- Joins the turning pad frame of a glass lifter to its spindle and gear wheel.
- Datum: the rotation axis; angles from horizontal.
- Spindle: 69.94 mm spigot, and a flange with six M12 threads on a 130 mm circle, from 30 degrees in steps of 60.
- Gear wheel: behind the plate, six M10 threads at 115 mm radius, at 65, 90, 115, 245, 270 and 295 degrees.
- Sockets: six 50.8 mm square steel tubes joined to the front face, starting 90 mm from the axis, at 0 and 180 degrees and 33 degrees either side of each.
- Wheel guard: a fixed band of 333 mm bore round the plate's edge, open for 46 degrees at the bottom, where the pinion meshes under a guard of its own; keep fingers out.
- Load: 11.8 kN in the glass's plane, 113 mm in front of the spindle's flange, and 600 N m of torque.
- 60 a year; rain showers.

Six tubes meet here, and the plate turns them into one flange. It is cut by laser from 9.53 mm S355, so the sockets can be welded straight to it. Only the 70 mm centre hole is bored, because it alone centres the frame on the spindle.

The six 13.5 mm holes lie inside the sockets' inner ends, where a key can reach the screws. The pane's moment of 1.33 kN m loads the hardest-worked M12 with about 6.8 kN, which is light for that size. The six 11 mm holes for the gear wheel sit in the two wide gaps between the diagonal sockets.

The outside diameter is 327 mm. That leaves 3 mm inside the guard's band, so the plate itself closes the guard over the wheel's teeth. Only the pinion, at the band's opening, needs a separate cover on this side. Zinc plating follows the welding.

The model, in FreeCAD:

```python
"""Frame plate."""

import math

import FreeCAD as App
import Part
from FreeCAD import Vector

PLATE_10 = 9.53
CLEAR = {3: 3.4, 4: 4.5, 5: 5.5, 6: 6.6, 8: 9, 10: 11, 12: 13.5}
BAND_R = 166.5
FLANGE_CIRCLE = 130
SPIGOT = 70


def polar(radius, angle):
    return radius * math.cos(math.radians(angle)), radius * math.sin(math.radians(angle))


WHEEL_BOLTS = [polar(115, a) for a in (65, 90, 115, 245, 270, 295)]
FRAME_D = 2 * (BAND_R - 3)


def circle_of(diameter, count, start=0):
    return [polar(diameter / 2, start + 360 * k / count) for k in range(count)]


def holes(diameter, thickness, points=((0, 0),)):
    return [Part.makeCylinder(diameter / 2, thickness, Vector(x, y, 0)) for x, y in points]


part = Part.makeCylinder(FRAME_D / 2, PLATE_10)
part = part.cut(
    holes(SPIGOT, PLATE_10)
    + holes(CLEAR[12], PLATE_10, circle_of(FLANGE_CIRCLE, 6, 30))
    + holes(CLEAR[10], PLATE_10, WHEEL_BOLTS)
)

result = part
Part.show(result)
```
